Design a pin that hinges a pair of links to a crane boom. The same pin serves two places. All distances are from the middle plane, alike on both sides.

- Links: 2 mm thick, from 13.95 to 15.95 mm, with 4 mm holes. They swing on the pin.
- Support, first place: boom sides from 11.75 to 13.75 mm, 4 mm holes.
- Support, second place: cheeks from 9 to 11 mm, 4 mm holes, with a loose spacer out to the link.

Each link loads the pin with up to 180 N. The links must not come off, must not be clamped, and must be removable with a hex key from either end. On one side another boom passes 27 mm out; at the second place it has a 6.5 mm hole in line with the pin, for the key. It is used outdoors with little oil. 80 a year, two for each crane.

The second place decides the strength. The link's centre is 14.95 mm out and the cheek's 10 mm, so the bending moment is 180 × 4.95 = 890 N·mm.

I make the pin 3.97 mm, a running fit in the 4 mm holes, and 32.3 mm long. Its ends then stand 0.2 mm proud of the links. A washer and M2.5 screw at each end tighten against the pin, not the link, so the link stays free. For them both ends are tapped 6.5 mm deep.

Those threads reach past the cheek's centre, so the weak section is hollow, with 5.2 mm³ of section modulus: 890 / 5.2 = 171 MPa. Hardened 420 stainless has ample margin, and its hardness is there for the links that swing on it. The pin is turned and tapped, then hardened, tempered and ground centreless.

The model, in CadQuery:

```python
"""Short link pin."""

import cadquery as cq

EDGE = 0.3  # lead-in chamfer
PLAY = 0.03
COARSE = {2.5: 0.45, 3: 0.5, 4: 0.7}
POINT = 0.3  # height of a 118 degree drill point over its diameter
SHEET = 2
BOOM_W = 23.5
PIN_D = 4
PIN_TAP = 6.5
PIN_PLAY = 0.2
BOOM_OUT = BOOM_W / 2 + SHEET
SHORT_Y = BOOM_OUT + PIN_PLAY  # inner face of the short links
SHORT_END = SHORT_Y + SHEET + PIN_PLAY


def tapped(end, size, tap_depth):
    """The room that drill and tap leave, down from z = end."""
    pitch = COARSE[size]
    d = size - pitch
    depth = tap_depth + 2 * pitch
    return (
        cq.Workplane("XZ")
        .polyline([
            (0, end),
            (size / 2, end),
            (size / 2, end - tap_depth),
            (d / 2, end - tap_depth),
            (d / 2, end - depth),
            (0, end - depth - POINT * d),
        ])
        .close()
        .revolve(360, (0, 0), (0, 1))
    )


def pin(end):
    bore = tapped(end, 2.5, PIN_TAP)
    return (
        cq.Workplane("XY")
        .cylinder(2 * end, (PIN_D - PLAY) / 2)
        .faces("|Z")
        .edges()
        .chamfer(EDGE)
        .cut(bore)
        .cut(bore.mirror("XY"))
    )


result = pin(SHORT_END)
```
